Two of the robot arm's axes use the same 400 W motor with a toothed belt, and one pulley design must serve both. That makes 800 a year.

All distances are from the motor's mounting face. The shaft is 14 mm across and 30 mm long. Its key is 5 mm wide, runs from 10.5 to 28.5 mm, and its top lies 9 mm from the axis. A mounting plate fills the first 5 mm.

The belt is HTD 5M, 9 mm wide, and the ratio needs 26 teeth. On one axis the belt's middle is at 11.75 mm, and the pulley must end before 31 mm. On the other it is at 23.75 mm, and nothing may pass the shaft's end. The driven pulley guides the belt's edge nearer the motor on the first axis, and the farther edge on the second. Yours guides the opposite edge each time.

Peak torque is 3.8 N m, reversing, at up to 6,000 rpm.

One pulley can serve both axes if it is turned end for end. The toothed end has no flange, and the belt's middle lies 6.25 mm from it. On the first axis that end faces the motor and the pulley fills 5.5 to 26 mm. On the second it faces outward and ends level with the shaft, at 30 mm. The single 46 mm flange then guards the required edge both times.

A hub 28 mm across and 8 mm long carries one M4 set screw, which bears on the key. It sits 22 mm from the motor's face one way round and 13.5 mm the other, and the key lies under both places.

The key carries the reversing torque, so the keyway is broached right through. The body is turned from 6061-T6 bar, the teeth are milled, and the outside is hard anodised against belt wear. Bore, keyway and thread are masked: a coat of 0.04 mm would close the 14.02 mm bore to about 13.98 mm, too small for the shaft.

The model, in CadQuery:

```python
"""Large motor pulley.

z = 0 is the flange's side toward the hub; the teeth lie above it, the hub below.
It is 18 mm from the motor's face on the first axis, where z points to the motor, and 17.5 mm on the second, where z points away.
"""

import math
import cadquery as cq

LEAD_IN = 0.5

d, width, flange_d, teeth, flange = 40.2, 12.5, 46, 26, 1.7
depth, root, tip, span = 2.2, 1.6, 0.48, 4.2  # depth, root radius, tip radius, and the span between the tips' centres
bore = 14
hub_d, hub_length = 28, 8
KEY_WIDTH, KEY_TOP = 5, 9
screw = 4


def polar(r, angle):
    return cq.Vector(r * math.cos(angle), r * math.sin(angle))


def groove_points():
    """The HTD groove that lies on x: a round tip, the round root, and the next tip."""
    x = math.sqrt((d / 2 - tip) ** 2 - (span / 2) ** 2)
    tip_centre, root_centre = cq.Vector(x, -span / 2), cq.Vector(d / 2 - depth + root, 0)
    between = root_centre - tip_centre
    land = -math.pi / teeth
    flank = math.atan2(between.y, between.x) + math.asin((tip + root) / between.Length) - math.pi / 2
    half = [
        tip_centre + polar(tip, land),
        tip_centre + polar(tip, (land + flank) / 2),
        tip_centre + polar(tip, flank),
        root_centre - polar(root, flank),
    ]
    half = [(p.x, p.y) for p in half]
    return half + [(d / 2 - depth, 0)] + [(px, -py) for px, py in reversed(half)]


# Toothed rim
groove = groove_points()
rim = cq.Workplane("XY", origin=(0, 0, flange))
for k in range(teeth):
    c, s = math.cos(math.tau * k / teeth), math.sin(math.tau * k / teeth)
    p = [(x * c - y * s, x * s + y * c) for x, y in groove]
    rim = rim.lineTo(*p[0]) if k else rim.moveTo(*p[0])
    rim = (
        rim.threePointArc(p[1], p[2])
        .lineTo(*p[3])
        .threePointArc(p[4], p[5])
        .lineTo(*p[6])
        .threePointArc(p[7], p[8])
    )
rim = rim.close().extrude(width - flange)

# Hub and flange
hub = (
    cq.Workplane("XY", origin=(0, 0, -hub_length))
    .circle(hub_d / 2)
    .extrude(hub_length)
    .faces("<Z")
    .chamfer(LEAD_IN)
)
body = hub.union(cq.Workplane("XY").circle(flange_d / 2).extrude(flange)).union(rim)

# Bore with its lead-ins
r = bore / 2 + 0.01
shaft = (
    cq.Workplane("XZ")
    .polyline([
        (0, -hub_length),
        (r + LEAD_IN, -hub_length),
        (r, -hub_length + LEAD_IN),
        (r, width - 0.3),
        (r + 0.3, width),
        (0, width),
    ])
    .close()
    .revolve(360, (0, 0), (0, 1))
)

# DIN 6885 keyway
keyway = cq.Workplane("XY", origin=(0, 0, -hub_length)).rect(KEY_TOP + 0.3, KEY_WIDTH).extrude(hub_length + width)
keyway = keyway.translate(((KEY_TOP + 0.3) / 2, 0, 0))

# Set screw over the key of the motor's shaft
set_screw = (
    cq.Workplane("YZ", origin=(KEY_TOP - 1.5, 0, -hub_length / 2))
    .circle(screw / 2)
    .extrude(hub_d / 2 - KEY_TOP + 1.5 + 1)
)

result = body.cut(shaft).cut(keyway).cut(set_screw)
```
